- Tread of a robotic mower's driven wheel. It must grip wet grass on a 40% slope and shed clippings.
- Datum: the crown of the rim, its widest circle, radius 88 mm. The rim runs 27.5 mm inward to radius 87.4 and 23.5 mm outward to 87.5. It is glass-filled PA6.
- A trim ring of radius 87 lies outside the rim, from 25.5 to 28.3 mm outward, and must come off without the tyre.
- The axle lies 102 mm above hard ground.
- The wheel carries 35 N at rest and 310 N in a shock. The motor turns it with up to 6 N m.
- Sun, frost, fertiliser and gravel paths.
- Two per mower, 200,000 a year.

Grip on grass comes from lugs that dig in. Each of two rows has 15, set half a pitch apart, so the wheel always has a lug near the ground. They stand 9.5 mm above a 92.5 mm tread and reach the required 102 mm.

A lug tapers from about 8 mm at its root to 3.4 mm at the tip, which helps it shed grass. If one lug takes all the drive, 6 N m / 0.102 m = 59 N bends its root, 27.5 x 7.7 mm, with 2 MPa.

TPU resists abrasion and is injected straight over the rim, so the tyre can't creep round it. The tread is 4.5 mm thick at the crown. The mould parts between the two rows, and each half draws its own lugs, slightly tapered toward the sides.

Outside, the tread runs 4 mm past the rim and surrounds the trim ring with 0.6 mm of clearance.

The model, in CadQuery:

```python
"""Tyre. z runs outward along the axle from the mower's middle; the crown of the rim lies at z = 175.5 (WHEEL_MID)."""

import cadquery as cq

WHEEL_R, TREAD_R, WHEEL_IN, WHEEL_OUT, LUGS = 102, 92.5, 148, 203, 15
WHEEL_MID = (WHEEL_IN + WHEEL_OUT) / 2
RIM_R = 88
RIM_OUT = 199


def lug(end, shrink):
    tooth = lambda cut: [(TREAD_R - 1.5, -4.2 + cut), (WHEEL_R - cut, -1.7 + cut), (WHEEL_R - cut, 1.7 - cut), (TREAD_R - 1.5, 4.2 - cut)]
    return (
        cq.Workplane("XY", origin=(0, 0, WHEEL_MID))
        .polyline(tooth(0)).close()
        .workplane(offset=end - WHEEL_MID)
        .polyline(tooth(shrink)).close()
        .loft(ruled=True)
    )


def copies_round(shape, count, start=0):
    return [shape.rotate((0, 0, 0), (0, 0, 1), start + 360 * k / count) for k in range(count)]


tyre = (
    cq.Workplane("XZ")
    .polyline([(RIM_R - 0.6, WHEEL_IN), (TREAD_R - 0.6, WHEEL_IN), (TREAD_R, WHEEL_MID), (TREAD_R - 0.6, WHEEL_OUT), (RIM_R - 0.4, WHEEL_OUT), (RIM_R - 0.5, RIM_OUT), (RIM_R, WHEEL_MID)])
    .close()
    .revolve(360, (0, 0, 0), (0, 1, 0))
)
for tooth in copies_round(lug(WHEEL_OUT, 0.4), LUGS, 180 / LUGS) + copies_round(lug(WHEEL_IN, 0.4), LUGS):
    tyre = tyre.union(tooth)

result = tyre
```
